A potentiometer measures the angle of a servo's output gear. This small part sits inside the gear and turns the potentiometer's shaft with it. Any play here becomes steering error.

Measured in millimetres from the shaft's axis, z up from the shoulder on which the part rests:
- The shaft is 3 across, with one flat 0.7 from the axis, facing +x, and 2 long. Its end has a 0.3 chamfer.
- The gear's pocket is 6.3 × 5.2 with corner radius 1.6, centred at x 0.45. Its ceiling is at z 2.3, and its mouth, with a 0.2 chamfer, at z -0.1.
- The two axes may be 0.15 out of line in any direction; the part must not force the shaft sideways.
- It is pushed onto the shaft first, then the gear comes down over it. It must not go in the wrong way round.
- It carries only the potentiometer's friction, in grease, through ±95°.
- 20,000 a year.

No play in rotation, yet freedom to shift: the part slides along x in the pocket and along y on the shaft's flat. The D hole is a slot with 0.15 mm of travel each way, and the thin end of the block stands 0.15 mm off the pocket.

Acetal slides well and gives a little. Moulding alone can't promise a fit without play, so short ribs do it. Four outside and three in the hole, two of them on the flat, each crush by 0.05 mm. They are 1 mm high and sit where they bear only at the end of each push, so both parts start freely.

The block is off centre like the pocket, which fixes the way round. Its thick end stands 0.5 mm off the pocket and leaves room for the gate mark. At 2 mm high it keeps 0.3 mm under the ceiling.

CAD program (CadQuery, mm):

```python
"""Coupler."""

import math

import cadquery as cq

LEAD_IN = 0.3
POCKET_L = 6.3
POCKET_W = 5.2
POCKET_R = 1.6
POCKET_X = 0.45
COUPLER_H = 2
COUPLER_SLIDE = 0.15
GATE_ROOM = 0.5  # between the pocket and the coupler's thick end, which bears the gate mark
COUPLER_L, COUPLER_X = POCKET_L - COUPLER_SLIDE - GATE_ROOM, POCKET_X + (COUPLER_SLIDE - GATE_ROOM) / 2
CRUSH, RIB_PLAY, CRUSH_R, KEY_RIB_PITCH, FLAT_RIB_PITCH, KEY_RIB_H = 0.05, 0.05, 0.4, 2.4, 1.8, 1  # ribs that take the lash out of the coupler
POT_SHAFT_D, POT_FLAT = 3, 0.7  # one flat, 0.7 from the axis


def key_outline(z, grow=0):
    r = POT_SHAFT_D / 2 + RIB_PLAY + grow
    flat = POT_FLAT + RIB_PLAY + grow
    corner = COUPLER_SLIDE + math.sqrt(r**2 - flat**2)
    return (
        cq.Workplane("XY", origin=(0, 0, z))
        .moveTo(flat, corner)
        .threePointArc((0, COUPLER_SLIDE + r), (-r, COUPLER_SLIDE))
        .lineTo(-r, -COUPLER_SLIDE)
        .threePointArc((0, -COUPLER_SLIDE - r), (flat, -corner))
        .close()
    )


# Slides along X in the output gear and along Y on the potentiometer's flat, and fits each one way round only
coupler = (
    cq.Workplane("XY", origin=(COUPLER_X, 0, 0))
    .box(COUPLER_L, POCKET_W - 2 * RIB_PLAY, COUPLER_H, centered=(True, True, False))
    .edges("|Z")
    .fillet(POCKET_R)
    .faces(">Z")
    .edges()
    .chamfer(LEAD_IN)
)

# D hole with its lead-in
lead_in = cq.Solid.makeLoft([key_outline(0, LEAD_IN).val(), key_outline(LEAD_IN).val()])
coupler = coupler.cut(key_outline(0).extrude(COUPLER_H)).cut(cq.Workplane(obj=lead_in))

# Short ribs, which bear only at the end of the way in
key_ribs = (
    cq.Workplane("XY", origin=(COUPLER_X, 0, 0))
    .rarray(KEY_RIB_PITCH, POCKET_W + 2 * (CRUSH - CRUSH_R), 2, 2)
    .circle(CRUSH_R)
    .extrude(KEY_RIB_H)
)
shaft_ribs = (
    cq.Workplane("XY", origin=(0, 0, COUPLER_H))
    .pushPoints(
        [
            (CRUSH - CRUSH_R - POT_SHAFT_D / 2, 0),
            (POT_FLAT + CRUSH_R - CRUSH, -FLAT_RIB_PITCH / 2),
            (POT_FLAT + CRUSH_R - CRUSH, FLAT_RIB_PITCH / 2),
        ]
    )
    .circle(CRUSH_R)
    .extrude(-KEY_RIB_H)
)

result = coupler.union(key_ribs).union(shaft_ribs)
```
